- Carries and drives two wheels of a rail-guided welding tractor. The same axle is to serve front and rear.
- Positions are from mid-length, along the axle.
- Ball bearings, 17 mm bore and 12 mm wide: from 99 to 111 on both sides.
- Wheel hubs, 15 mm bore with a 5 mm keyway: from 111 to 151, each held by a washer 2.5 thick and an M12 lock nut 14.4 high. Wheel load 500 N at 140.
- Chain wheel, 20 mm bore, 6 mm keyway: 79 to 93.
- Rear only: a sleeve of 20 mm bore slides on a 6 × 32 mm key centred at −13. A gear turns on a 20 mm bush from −91 to −43, and a retaining ring must stop it at −91.
- Torque 15 N m.
- Goes into the frame through slots 21 mm wide.
- 600 a year.

Bending at the overhung wheel sets the ends. 500 N acts 29.5 mm outside the step to the 15 mm end, and 14,750 N mm over 330 mm³ is 45 MPa, easy for C45. The body is 20 mm, which suits the chain wheel and sleeve and still passes the 21 mm slots.

The axle is turned from bar, its keyseats are milled, and body and bearing seats are ground in one holding so that they run true to each other. Each 17 mm journal stops 0.5 mm short of the bearing's outer face. The wheel hub therefore bears on the inner ring, and one nut clamps hub and ring against the body's shoulder.

That shoulder is low: 19.96 mm across, where the bearing asks for about 21, because the body must pass the slots and fit the sleeve. Between the ring's chamfer, which may be 1 mm, and the body's own of 0.2 mm, as little as 17 mm² bears. An M12 nut's usual 80 N m would press on it with 33 kN, nearly 2,000 MPa, and crush it. Tighten the wheel nuts only 20 N m beyond their own drag: 8.3 kN makes 490 MPa, and C45 stands about 700 under a clamped face. The nuts lock without more.

The retaining ring's groove, 19 mm across, and the sliding key's seat are cut in every axle. The front one doesn't need them, but one part number is simpler than two.

The part in build123d (millimetres):

```python
"""Axle. Each wheel nut clamps hub and inner ring on a shoulder."""

from build123d import *

B6203 = (17, 40, 12)
SEAT_FIT = 0.006  # what a shaft has over its bearing's bore, k5
AXLE_D = 20
AXLE_END_D = 15
AXLE_HALF = 170
HUB_Y = 111
AXLE_KEY = 6
BEARING_Y = HUB_Y - B6203[2]
WHEEL_KEY_Y, DOG_KEY_Y = 132, -13
TRAVEL_GEAR_Y = -93
SPROCKET_L = 14
SPROCKET_Y = 79
SPROCKET_KEY_Y = SPROCKET_Y + SPROCKET_L / 2
GEAR_RECESS = 2
GEAR_CLIP_Y = TRAVEL_GEAR_Y + GEAR_RECESS - 0.1


def outline(corners, plane=Plane.XY):
    """A polygon through (x, y) or (x, y, corner radius)."""
    with BuildSketch(plane) as sketch:
        Polygon(*[c[:2] for c in corners], align=None)
        for x, y, radius in [c for c in corners if len(c) == 3]:
            fillet(sketch.vertices().sort_by_distance((x, y, 0))[0], radius)
    return sketch.sketch


def profile(*corners):
    """The half section of a turned piece through (radius, z) or (radius, z, chamfer)."""
    points = []
    for before, here, after in zip(corners[-1:] + corners[:-1], corners, corners[1:] + corners[:1]):
        at = Vector(*here[:2])
        ends = [at + (Vector(*other[:2]) - at).normalized() * here[2] for other in (before, after)] if len(here) == 3 else [at]
        points += [(end.X, end.Y) for end in ends]
    return outline(points, Plane.XZ)


def sleeve(bore, outer, z0, z1, edge=0.5):
    """The half section of a ring or, without a bore, a rod, with chamfered edges."""
    rim = (edge,) if edge else ()
    lead = rim if bore else ()
    return profile((bore / 2, z0, *lead), (outer / 2, z0, *rim), (outer / 2, z1, *rim), (bore / 2, z1, *lead))


def seat_depth(width):
    """DIN 6885, in the shaft."""
    return {3: 1.8, 5: 3, 6: 3.5, 8: 4}[width]


def keyseat(shaft, z, length, width=5):
    """The DIN 6885 keyseat of a shaft, on +x; it is cut outward."""
    with BuildSketch(Plane.YZ.offset(shaft / 2 - seat_depth(width))) as sketch, Locations((0, z)):
        SlotOverall(length, width, rotation=90)
    return sketch.sketch


AXLE_KEYS = ((AXLE_END_D, -WHEEL_KEY_Y, 25, 5), (AXLE_D, DOG_KEY_Y, 32, AXLE_KEY), (AXLE_D, SPROCKET_KEY_Y, SPROCKET_L, AXLE_KEY), (AXLE_END_D, WHEEL_KEY_Y, 25, 5))
AXLE_BODY, AXLE_JOURNAL, JOURNAL_Y = AXLE_D - 0.04, B6203[0] + SEAT_FIT, HUB_Y - 0.5
CIRCLIPS = {10: (9.6, 1), 20: (19, 1.2)}  # DIN 471: the groove's diameter, the ring's thickness
GEAR_GROOVE_Y = round(GEAR_CLIP_Y - CIRCLIPS[AXLE_D][1] - 0.1, 1)

seat, end, journal, body = AXLE_HALF - 20, AXLE_END_D / 2 - 0.01, AXLE_JOURNAL / 2, AXLE_BODY / 2
half = [(0, AXLE_HALF), (6, AXLE_HALF, 1.2), (6, seat + 4), (4.7, seat + 4), (4.7, seat), (end, seat, 0.5), (end, JOURNAL_Y), (journal, JOURNAL_Y, 0.4), (journal, BEARING_Y), (body, BEARING_Y, 0.2)]
with BuildPart() as part:
    revolve(profile(*half, *[(r, -z, *c) for r, z, *c in half[::-1]]), Axis.Z)
    revolve(sleeve(CIRCLIPS[AXLE_D][0], AXLE_D, GEAR_GROOVE_Y, GEAR_CLIP_Y, 0), Axis.Z, mode=Mode.SUBTRACT)
    for keyed in AXLE_KEYS:
        extrude(keyseat(*keyed), 5, mode=Mode.SUBTRACT)

result = part.part
```
